Gas needle valves, five to a machine, each need a cap that keeps the stem from being screwed right out.

Datum: the top face of the valve's bonnet, up positive.
- Bonnet: M12 × 1 male thread from −9.5 to −3 mm, then 10.6 mm plain up to the top. The valve body's face is at −11 mm.
- Stem: 5 mm shank through the top. A 7.4 mm land below it rises to 0 when the valve is fully open, and must stop there.
- Hand wheel: its hub is at +3.5 mm with the valve shut, and comes 1.5 mm lower as the seat wears.
- Force from a hard-turned stem and 10 bar: about 300 N upward.
- The O-ring is on the stem; the cap does not squeeze it.
- Removable with a spanner.
- 2,000 a year.

The cap should tighten against something solid, so its position never depends on how hard it is turned. Its inner floor therefore lands on the bonnet's top face, and the same floor is the stop for the stem's land.

The floor is 1.5 mm thick, which keeps the cap's top 0.5 mm below the hand wheel's hub once the seat has worn. A 2 mm floor would leave no gap: at full wear the hub would reach the cap just as the needle reaches its seat, and any tolerance could then keep the valve from shutting off the gas. At 300 N the floor's shear around the 7.4 mm land is 300 / (π × 7.4 × 1.5) = 8.6 MPa. A 5.2 mm hole passes the shank without guiding it.

The skirt reaches down 7.5 mm, which engages 4.5 mm of the M12 × 1 thread and stays 3.5 mm off the valve body. Above the thread the bore is 11 mm, clear of the bonnet's plain end.

It is turned and tapped from C360 brass. The upper 5.5 mm is milled to a 15 mm hexagon; the skirt below stays round at 15 mm.

The part in FreeCAD (millimetres):

```python
"""Gland nut. z = 0 is the valve body's face, 11 mm below the bonnet's top face."""

from math import cos, pi, sin

import FreeCAD as App
import Part
from FreeCAD import Vector

Z = Vector(0, 0, 1)
BONNET_L = 11
STEM_D = 5
GLAND_THREAD = 12
GLAND_FLATS = 15
GLAND_AT = 3.5
GLAND_TOP = BONNET_L + 1.5  # stays 0.5 mm below the hand wheel's hub when the seat has worn
GLAND_HEX = GLAND_TOP - 5.5

# The (diameter, z) corners of the turned outside, from the top down
GLAND = [
    (0, GLAND_TOP),
    (17 - 2 * 1, GLAND_TOP),
    (17, GLAND_TOP - 0.6),
    (17, GLAND_HEX),
    (GLAND_FLATS, GLAND_HEX),
    (GLAND_FLATS, GLAND_AT),
    (0, GLAND_AT),
]

# (diameter, depth), all from the lower face
GLAND_BORES = [
    (GLAND_THREAD - 1, BONNET_L - GLAND_AT),
    (STEM_D + 0.2, GLAND_TOP - GLAND_AT + 0.3),  # through
    (GLAND_THREAD, 4.9),  # thread
]


def lathe_section(points):
    """The half section under a list of (diameter, z)."""
    # Drawn at +Y, so that the seam falls in the middle of a flat of the hexagon
    corners = [Vector(0, d / 2, z) for d, z in points]
    return Part.Face(Part.makePolygon(corners + corners[:1]))


def hexagon(flats, z):
    r = flats / 2 / cos(pi / 6)
    corners = [Vector(r * cos(k * pi / 3), r * sin(k * pi / 3), z) for k in range(6)]
    return Part.Face(Part.makePolygon(corners + corners[:1]))


def cut_hexagon(shape, flats, z0, z1):
    waste = Part.makeCylinder(flats, z1 - z0, Vector(0, 0, z0))
    waste = waste.cut(hexagon(flats, z0).extrude(Z * (z1 - z0)))
    return shape.cut(waste)


nut = lathe_section(GLAND).revolve(Vector(0, 0, 0), Z, 360)
nut = cut_hexagon(nut, GLAND_FLATS, GLAND_HEX, GLAND_TOP)
for d, depth in GLAND_BORES:
    nut = nut.cut(Part.makeCylinder(d / 2, depth, Vector(0, 0, GLAND_AT)))

result = nut
Part.show(result)
```
